A drone's flight board stands in the open on top of the hub. It carries a barometer that the rotors' downwash would upset, and needs a cover.

All positions are from the hub's centre and its top face, in mm:
- The board is 64 square, with its upper face 11.6 up.
- Openings for leads reach 51 either way in x and 20 in y. They must be covered too.
- Threads for M3 x 8 screws lie at x = ±66, y = 0, under the 1.5 thick hub plate.
- A battery tray spans the space 35 up. Its posts, 5.5 across flats, stand at (±33, ±57) and (±110, ±39).
- A 2.5 lead comes in from the -x side at y = 18, 5 up.
- Outdoor use; 200 a year.

Two hundred covers a year don't pay for a mould, so I print this one in PA12 powder, which also makes shell and lugs in one piece.

The shell is 116 x 98 x 30 mm with a 1.6 mm wall. It leaves 5 mm under the tray and about 5 mm to the nearest posts. Inside it is 112.8 mm long, so it covers the lead openings, which end 51 mm from the centre. The upright corners have a 14 mm radius and the top edge 5 mm.

Two lugs, 2 mm thick and 12 mm wide, reach out to the screws at ±66 mm. An M3 x 8 then still has 4.5 mm in its thread. A notch 8 mm wide and 9 mm high lets the side lead in, so the cover lifts off without unplugging it.

The part in OpenSCAD (millimetres):

```openscad
// Avionics cover.

$fn = 96;
eps = 0.01;

M3_CLEAR = 3.4;

COLUMN_R = 66;
COVER_L = 116;
COVER_W = 98;
COVER_H = 30;
COVER_WALL = 1.6;
COVER_R = 14;
TOP_FILLET = 5;
LUG_W = 12;
LUG_T = 2;

COVER_BOLTS = [[COLUMN_R, 0], [-COLUMN_R, 0]];

// A block with corners of radius r and its top edge rounded by f
module rounded_block(l, w, h, r, f) {
    hull()
        for (x = [-1, 1], y = [-1, 1])
            translate([x * (l / 2 - r), y * (w / 2 - r), 0])
                rotate_extrude()
                    hull() {
                        square([r, h - f]);
                        square([r - f, h]);
                        translate([r - f, h - f]) circle(f);
                    }
}

difference() {
    union() {
        rounded_block(COVER_L, COVER_W, COVER_H, COVER_R, TOP_FILLET);

        // bolt lugs
        linear_extrude(LUG_T)
            hull()
                for (p = COVER_BOLTS)
                    translate(p) circle(d = LUG_W);
    }

    // cavity, open at the bottom
    translate([0, 0, -eps])
        rounded_block(COVER_L - 2 * COVER_WALL, COVER_W - 2 * COVER_WALL,
                      COVER_H - COVER_WALL + eps,
                      COVER_R - COVER_WALL, TOP_FILLET - COVER_WALL);

    for (p = COVER_BOLTS)
        translate([p[0], p[1], -eps])
            cylinder(d = M3_CLEAR, h = LUG_T + 2 * eps);

    // the side lead's notch
    translate([-COVER_L / 2 - 1, 14, -eps])
        cube([4, 8, 9 + eps]);
}
```
